In a robot's forearm, a drive tube carries torque from a strain-wave reducer to the forearm's sleeve. The sleeve has its own bearing, so tube and sleeve each have a fixed place along the axis. The gap between them varies with the castings. Clamped shut, it would pull on the reducer.

Fill that gap:

- nominally 1 mm wide, to be matched on each robot;
- tube flange 96 mm across, with a 62 mm spigot through the joint;
- the sleeve's seat is a raised flat land 101 mm across, reached through the sleeve's 104 mm bore;
- eight M6 screws on an 82 mm circle, evenly spaced, pass through the joint and clamp it;
- torque through the joint up to 165 N·m, both ways;
- enclosed, with some grease;
- 600 robots a year.

The gap differs from robot to robot, so the part must be cheap to stock in several thicknesses. A flat ring does that: laser cut from mild steel sheet, 1 mm in the nominal size, and chosen once the gap is measured.

It is 95 mm outside, just inside the tube's flange. The 63 mm bore clears the spigot by 0.5 mm all round, so the spigot alone centres the joint. Eight 6.6 mm holes pass the screws.

Torque goes through by friction. With 9 kN in each screw and a friction of 0.1, the joint holds 8 × 9,000 × 0.1 × 0.041 = 295 N·m, against 165. The ring therefore covers nearly the whole flange and needs no teeth or pins.

Tumbling removes burrs, which would falsify the thickness. A thin zinc coat keeps rust away.

The part in CadQuery (millimetres):

```python
"""Root shim. Its thickness is chosen at assembly, so that the drive tube neither pulls nor pushes on the reducer."""

import cadquery as cq

CLEARANCE = {3: 3.4, 4: 4.5, 5: 5.5, 6: 6.6, 8: 9, 10: 11, 12: 13.5, 14: 15.5}  # ISO 273, medium
LINER_BORE = 98
TUBE_OUTSIDE = 62
ROOT_SHIM = 1
TUBE_FLANGE_R = LINER_BORE / 2 - 1

result = (
    cq.Workplane("XY")
    .circle(TUBE_FLANGE_R - 0.5)
    .circle((TUBE_OUTSIDE + 1) / 2)
    .extrude(ROOT_SHIM)
    .faces(">Z")
    .workplane(origin=(0, 0, ROOT_SHIM))
    .polarArray(82 / 2, 22.5, 360, 8)
    .hole(CLEARANCE[6])
)
```
